Hydrophones and a locator beacon on a seabed frame each stand upright in a rubber sleeve, 36 mm outside and 40 mm tall, and need a holder that grips the sleeve all round and fixes it to a flat metal face 40 mm high. Two M5 through bolts, 48 mm apart and level with each other, run square to that face, one on each side of the sensor, whose axis may stand at most 30 mm off the face. A sensor weighs about 0.2 kg and sees 2 g when the frame is hoisted; the holder must not rattle or corrode in sea water, and six are needed a year.

Two bolts have to do both jobs, gripping the sensor and fixing the holder. A slit block does that: the 6 mm slit runs from the 36 mm bore out through one end, and the bolt on that side crosses it. Tightening the bolt closes the bore on the rubber.

The load is only about 4 N, so the bolts set the size. With 48 mm between them, 3.25 mm of material remains between bore and bolt hole. The block is 64 × 48 × 40 mm, as tall as the sleeve, with the sensor's axis 24 mm from the face and 6 mm of wall behind the bore.

Acetal does not corrode, and it is springy enough for the slit to close. Six a year are milled from plate: outline and bore first, then the 5.5 mm bolt holes. The slit comes last, so the block stays stiff while it is cut.

The model, in CadQuery:

```python
"""Sensor clamp. A slit block; the sensor stands along z, and the bolt at +x crosses the slit.

The origin is on the sensor's axis at half height; the block's side at y = -24 lies on the metal face.
"""

import cadquery as cq

CLEAR = {3: 3.4, 4: 4.5, 5: 5.5, 6: 6.6, 8: 9}
SIDES = (-1, 1)
SLEEVE_D = 36
CLAMP_L, CLAMP_H, CLAMP_AXIS, CLAMP_PITCH, CLAMP_R, CLAMP_SLIT = 64, 40, 24, 48, 2, 6


def cross_holes(xs, d):
    """Holes along y, right through the block."""
    return (
        cq.Workplane("XZ")
        .pushPoints([(x, 0) for x in xs])
        .circle(d / 2)
        .extrude(CLAMP_AXIS + 1, both=True)
    )


clamp = (
    cq.Workplane("XY")
    .box(CLAMP_L, 2 * CLAMP_AXIS, CLAMP_H)
    .edges("|Z")
    .fillet(CLAMP_R)
    .faces(">Z")
    .workplane(origin=(0, 0, 0))
    .hole(SLEEVE_D)
    .cut(cq.Workplane("XY").box(CLAMP_L, CLAMP_SLIT, CLAMP_H, centered=(False, True, True)))
    .cut(cross_holes([s * CLAMP_PITCH / 2 for s in SIDES], CLEAR[5]))
)

result = clamp
```
